A rubber track is tightened by pushing its front wheel forwards. The wheel's fork sits on the sliding member that I'd like from you.

It runs in a fixed steel guide, 41 square inside and 185 deep, closed at the rear. The guide's mouth is zero. In the working position the fork's cross plate, 108 wide and 50 high, is welded on 85 ahead of the mouth. The wheel's axle is 191 ahead. The slider's tail gets a 5 thick end plate, on which the tension screw pushes; below the screw it has a 5.5 vent hole. A locking screw presses down from above, 70 behind the mouth. To fit a track, everything must draw back by 60.

In reverse at full torque the axle is pulled back with 2.2 kN and down with 1.4 kN. Wet sand everywhere. 40 a year.

What matters is bending at the guide's mouth: 1.4 kN x 191 mm = 270 N m. A 40 x 40 x 2 square tube in S235 has a section modulus of about 3,470 mm³, so it sees 78 MPa, and the pull backwards adds about 8: well under half of yield. It leaves 0.5 a side in the 41 guide before paint, enough to slide with some sand about and still steer the wheel straight.

The length follows from the guide. Drawing back by 60 and the 5 mm end plate leave 185 - 65 = 120 inside when working. With 85 outside, I saw it at 205. Over those 120 the guide reacts with about 2.2 kN at the slider's tail and 3.6 at the mouth, spread over a flat wall. The locking screw finds tube under it in both positions.

There are no holes. Cross plate and end plate close the ends by welding, all but the end plate's vent, which lets the hot air out, and the fork is painted as one.

The part in CadQuery (millimetres):

```python
"""Fork slider. The guide's mouth is at x = -300, forwards is -x, and the tube's axis lies at z = 242.5."""

import cadquery as cq

TUBE_WALL = 2
BEAM_TOP = 160
PEDESTAL = 60
GUIDE = 45
SLIDER = 40
SLIDER_X = (-385, -180)
GUIDE_Z = BEAM_TOP + PEDESTAL + GUIDE / 2


def box_tube(plane, size, wall, start, end):
    """Feature: a length of square tube along the plane's normal."""
    length = end - start
    bore = size - 2 * wall
    section = cq.Workplane(plane).workplane(offset=start)
    outer = section.rect(size, size).extrude(length).edges("|X").fillet(2 * wall)
    inner = section.rect(bore, bore).extrude(length).edges("|X").fillet(wall)
    return outer.cut(inner)


GUIDE_PLANE = cq.Plane.named("YZ", origin=(0, 0, GUIDE_Z))

result = box_tube(GUIDE_PLANE, SLIDER, TUBE_WALL, *SLIDER_X)
```
